This is the front cover of a delivery robot's wheeled base, seen by guests and wiped daily. Heights are from the floor, x is ahead of the axle. It reaches from height 37 to 215 and may extend to x 250 and 205 mm to each side. It screws to a deck at height 205 with M4 at x 168, y ±70 and x 125, y ±140, and a 3 mm liner lies on it with its top at 215.

Behind, it meets a rear cover whose front edge runs from x 125 at the bottom to x 56 at height 205. A moving bumper fills the front below height 68. Two 20 mm sonars (y ±70) and a 90 × 25 mm camera look out at height 148; a second camera looks up at 40 degrees through an 84 × 20 × 1.5 mm window. A lidar, 50 mm square, rises at x 158. Yearly need: 2,000.

A double-curved cover with many openings, 2,000 times a year, calls for a mould. ABS with 3 mm walls takes knocks and paint well; it is painted silver.

The top turns inward into a ledge at height 209 to 212, on which the liner lies flush. Four short bosses under it stand on the deck, so the screws clamp solid plastic. The ledge is cut away round the lidar.

The rear edge tucks under the rear cover, by about 6 mm at the bottom and 9 from height 145 up, with a 0.5 mm seam, so a small misfit shows no gap. It leans at least 3 degrees, so that the mould's halves can shut on it. At the front the bumper's notch ends 1 mm above the bumper.

One slide forms the sonar ports, about 21 mm across, and the level camera's opening, 90 × 20; all widen outward to let it draw. The window lies in a tilted seat with 0.2 mm of play all round at its floor, behind which the aperture is 78 × 15. The seat's upper side is nearly upright, so that the mould can draw, and leaves a groove above the window that is 2.1 mm wide at the surface.

The shoulder has no opening but the window's, since any other would let cleaning water in.

The part in CadQuery (millimetres):

```python
"""Front shell."""

import math
import cadquery as cq

WALL = 3
DRAFT = 1
SHUT_OFF = 3  # the lean of an edge along which the halves of a mould shut on each other
SEAM = 0.5
ROOT_R = 1  # inside corners of mouldings at the root of a rib
CLEAR = {2: 2.4, 3: 3.4, 4: 4.5, 5: 5.5, 6: 6.6}  # ISO 273 medium clearance holes
REAR_SHELL_ROWS = [
    (37, -245, 37, 125, 210, 160, 160, 14, 14),
    (145, -243, 145, 122, 208, 158, 158, 14, 14),
    (165, -242, 165, 116, 207.5, 157, 157, 18, 14),
    (178, -240, 178, 103, 206.5, 155, 155, 24, 16),
    (192, -236, 192, 78, 205.5, 152, 153, 28, 20),
    (205, -231, 205, 56, 204.5, 148, 151, 28, 24),
    (215, -224, 215, 42, 203.5, 141, 147, 28, 28),
    (223, -204, 223, 32, 202.5, 114, 128, 27, 28),
    (236, -176, 236, 16, 201, 79, 80, 24, 26),
    (260, -148, 260, -5, 198, 39, 34, 18, 20),
    (285, -136, 282, -16, 195, 20, 16, 14, 12),
    (306, -131, 298, -19, 192.5, 14, 10, 12, 10),
]
FRONT_SHELL_ROWS = [
    (37, 13, 37, 245, 204, 10, 10, 156, 156),
    (160, 16, 160, 242.5, 201.5, 10, 10, 154, 154),
    (172, 17, 172, 241, 200.5, 10, 10, 153, 153),
    (181, 18, 181, 235, 197.5, 10, 10, 149, 149),
    (195, 19, 195, 223, 192, 10, 10, 141, 142),
    (209, 20, 209, 211, 186.5, 10, 10, 132, 134),
    (215, 21, 215, 204, 184, 10, 10, 128, 130),
]
DECK_Z, DECK_T = 200, 5
DECK_TOP = DECK_Z + DECK_T
LIDAR_X = 158
SONAR_Y, SONAR_Z, SONAR_D = 70, 148, 20
CAMERA = (90, 25, 25)
CAMERA_TILT = 40
BUMPER_TOP, BUMPER_END_X, BUMPER_TRAVEL = 68, 156, 7
SHELL_Z = FRONT_SHELL_ROWS[0][0]
SLOT_Z = FRONT_SHELL_ROWS[-1][0]
SLOT_OUTLINE = -220, 198, 179, 118, 125
FRONT_SHELL_HOLES = [(168, 70), (168, -70), (125, 140), (125, -140)]
WINDOW, WINDOW_X, WINDOW_Z = (84, 20, 1.5), 223, 195

UP = (0, 0, 1)
DOWN = (0, 0, -1)
AHEAD = (1, 0, 0)
LEFT = (0, 1, 0)
SKYWARD = cq.Vector(math.cos(math.radians(CAMERA_TILT)), 0, math.sin(math.radians(CAMERA_TILT)))
WINDOW_SEAT = cq.Plane(cq.Vector(WINDOW_X, 0, WINDOW_Z) - SKYWARD * WINDOW[2], LEFT, SKYWARD)


def lean(height, degrees=DRAFT):
    return height * math.tan(math.radians(degrees))


def quarter_ellipse(start, corner, end):
    """The quarter of an ellipse that touches both legs of a corner at their ends."""
    centre = start + end - corner
    columns = (start - centre).toTuple(), (end - centre).toTuple(), UP, centre.toTuple()
    arc = cq.Edge.makeCircle(1, angle1=0, angle2=90)
    return arc.transformGeometry(cq.Matrix([list(row) for row in zip(*columns)]))


def ring(z0, x0, z1, x1, half, a0, b0, a1, b1):
    """A rectangle with elliptical corners on the plane that rises from z0 at x0 to z1 at x1."""

    def at(x, y):
        return cq.Vector(x, y, z0 + (z1 - z0) * (x - x0) / (x1 - x0))

    corners = [
        (at(x1, half - b1), at(x1, half), at(x1 - a1, half)),
        (at(x0 + a0, half), at(x0, half), at(x0, half - b0)),
        (at(x0, b0 - half), at(x0, -half), at(x0 + a0, -half)),
        (at(x1 - a1, -half), at(x1, -half), at(x1, b1 - half)),
    ]
    edges = []
    for corner, following in zip(corners, corners[1:] + corners[:1]):
        edges += [quarter_ellipse(*corner), cq.Edge.makeLine(corner[2], following[0])]
    return cq.Wire.assembleEdges(edges)


def even(rows):
    """Rows at even steps, on curves that pass through the given ones without overshooting them."""
    steps = [max(math.dist(a[:2], b[:2]), math.dist(a[2:4], b[2:4])) for a, b in zip(rows, rows[1:])]
    rates = [[(v - u) / h for u, v in zip(a, b)] for a, b, h in zip(rows, rows[1:], steps)]
    between = [[2 * p * q / (p + q) if p * q > 0 else 0 for p, q in zip(a, b)] for a, b in zip(rates, rates[1:])]
    slopes, count, out = [rates[0], *between, rates[-1]], max(32, round(sum(steps) / 12)), []
    for i in range(count):
        s, k = i * sum(steps) / (count - 1), 0
        while k < len(steps) - 1 and s > steps[k]:
            s, k = s - steps[k], k + 1
        t, h = s / steps[k], steps[k]
        weights = (1 + 2 * t) * (1 - t) ** 2, t * t * (3 - 2 * t), t * (1 - t) ** 2 * h, t * t * (t - 1) * h
        columns = zip(rows[k], rows[k + 1], slopes[k], slopes[k + 1])
        out.append([sum(w * v for w, v in zip(weights, column)) for column in columns])
    return out


def sculpted(rows, wall=0):
    """The smooth solid through the rows; with a wall, the room inside it, which runs 1 past the open bottom."""
    rows, sections = even(rows), []
    for k, (z0, x0, z1, x1, half, a0, b0, a1, b1) in enumerate(rows):
        below, above = rows[max(k - 1, 0)], rows[min(k + 1, len(rows) - 1)]
        dz0, dx0, dz1, dx1, dy = (v - u for u, v in zip(below[:5], above[:5]))
        rear, front, side = math.atan2(dx0, dz0), math.atan2(-dx1, dz1), math.atan2(-dy, (dz0 + dz1) / 2)
        in0, in1, in_y = (wall * math.cos(angle) for angle in (rear, front, side))
        down0, down1 = (wall * math.sin(angle) if k else bool(wall) for angle in (rear, front))
        corners = a0 - in0, b0 - in_y, a1 - in1, b1 - in_y
        sections.append(ring(z0 - down0, x0 + in0, z1 - down1, x1 - in1, half - in_y, *corners))
    return cq.Workplane(obj=cq.Solid.makeLoft(sections))


def outline(z, rear, front, half, rear_r, front_r, grow=0):
    """A level face with round corners, grown outward all round."""
    return (
        cq.Sketch()
        .rect(front - rear + 2 * grow, 2 * (half + grow))
        .vertices("<X")
        .fillet(rear_r + grow)
        .reset()
        .vertices(">X")
        .fillet(front_r + grow)
        .reset()
        .moved(cq.Location(cq.Vector((rear + front) / 2, 0, z)))
    )


def tapered(shape, z0, z1, grow=0, degrees=DRAFT):
    """A prism of that outline, which widens upward by the draft."""
    faces = outline(z0, *shape, grow), outline(z1, *shape, grow + lean(z1 - z0, degrees))
    return cq.Workplane("XY").placeSketch(*faces).loft(ruled=True)


def rounded(width, height, radius):
    return cq.Sketch().rect(width, height).vertices().fillet(radius).reset()


def prism(workplane, points, reach=300):
    """A polygon drawn out to both sides of its plane."""
    return workplane.polyline(points).close().extrude(reach, both=True)


def cone(at, way, d, length, degrees=DRAFT):
    """A boss or a core pin: d across where it starts, and wider by the draft along its way."""
    return cq.Solid.makeCone(d / 2, d / 2 + lean(length, degrees), length, cq.Vector(*at), cq.Vector(*way))


def slot_recess(wall=0):
    """The room for the slot liner and the slot above it; with a wall, the plastic round that room too."""
    return tapered(SLOT_OUTLINE, SLOT_Z - WALL - wall, 320, SEAM + wall)


def front_shell_edge():
    """All that lies behind the front shell, which tucks up to 9 under the edge of the rear shell."""
    edge = [(x - 9, z) for _, _, z, x, *_ in REAR_SHELL_ROWS[1:7]]
    foot = edge[0][0] + lean(edge[0][1], SHUT_OFF)
    return prism(cq.Workplane("XZ"), [(-50, 0), (foot, 0), *edge, (edge[-1][0] - 1, 240), (-50, 240)])


def bumper_notch(gap):
    top, end = BUMPER_TOP + gap, BUMPER_END_X - gap * (BUMPER_TRAVEL + 1)
    points = [(end - 8, SHELL_Z - 17), (end + 10, top - 7), (end + 20, top), (300, top), (300, SHELL_Z - 17)]
    return prism(cq.Workplane("XZ"), points)


def front_ports():
    """Openings for the sonars and the level depth camera."""
    sonars = [cone((228, side * SONAR_Y, SONAR_Z), AHEAD, SONAR_D + 0.5, 90) for side in (1, -1)]
    width, height, radius, grow = CAMERA[0], 20, 8, lean(90, 0.6)
    camera = (
        cq.Workplane("YZ", origin=(228, 0, SONAR_Z))
        .placeSketch(
            rounded(width, height, radius),
            rounded(width + 2 * grow, height + 2 * grow, radius + grow).moved(cq.Location(cq.Vector(0, 0, 90))),
        )
        .loft(ruled=True)
    )
    return [*sonars, camera]


def deck_bosses(body, points):
    """Bosses under a shell's ledge, which stand on the deck."""
    ledge = SLOT_Z - 2 * WALL
    bosses = [cone((x, y, DECK_TOP), UP, 9.5, ledge - DECK_TOP + 1) for x, y in points]
    holes = [cone((x, y, SLOT_Z), DOWN, CLEAR[4], 15) for x, y in points]
    return (
        body.union(cq.Compound.makeCompound(bosses))
        .edges()
        .filter(lambda e: e.geomType() == "CIRCLE" and e.radius() < 6 and abs(e.Center().z - ledge) < 0.01)
        .fillet(ROOT_R)
        .cut(cq.Compound.makeCompound(holes))
    )


room = (
    sculpted(FRONT_SHELL_ROWS, WALL)
    .cut(
        cq.Workplane("XY", origin=(0, 0, SLOT_Z - WALL))
        .box(300, 600, 300 - SLOT_Z + WALL, centered=(False, True, False))
    )
    .cut(slot_recess(WALL))
)
shell = (
    sculpted(FRONT_SHELL_ROWS)
    .cut(room)
    .cut(slot_recess())
    .cut(bumper_notch(1))
    .cut(front_shell_edge())
)

# Opening in the ledge, with a bay for the lidar
half = [(0, 150), (90, 150), (150, 70), (150, 30), (LIDAR_X + 29, 30)]
shell = shell.cut(
    prism(cq.Workplane("XY", origin=(0, 0, SLOT_Z)), [*half, *[(x, -y) for x, y in half[::-1]]], 8)
)
shell = deck_bosses(shell, FRONT_SHELL_HOLES)

# Seat and aperture of the camera window
seat = (
    cq.Workplane(WINDOW_SEAT)
    .placeSketch(
        rounded(WINDOW[0] + 0.4, WINDOW[1] + 0.4, 4.2),
        rounded(WINDOW[0] + 0.8, WINDOW[1] + 4.2, 4.4).moved(cq.Location(cq.Vector(0, 1.9, 3))),
    )
    .loft(ruled=True)
)
pane = rounded(WINDOW[0] - 6, WINDOW[1] - 5, 2).moved(cq.Location(WINDOW_SEAT)).faces().val()
aperture = cq.Solid.extrudeLinear(pane.translate(cq.Vector(0, 0, -6)), cq.Vector(0, 0, 12))
shell = shell.cut(seat).cut(aperture)

for port in front_ports():
    shell = shell.cut(port)

result = shell
```
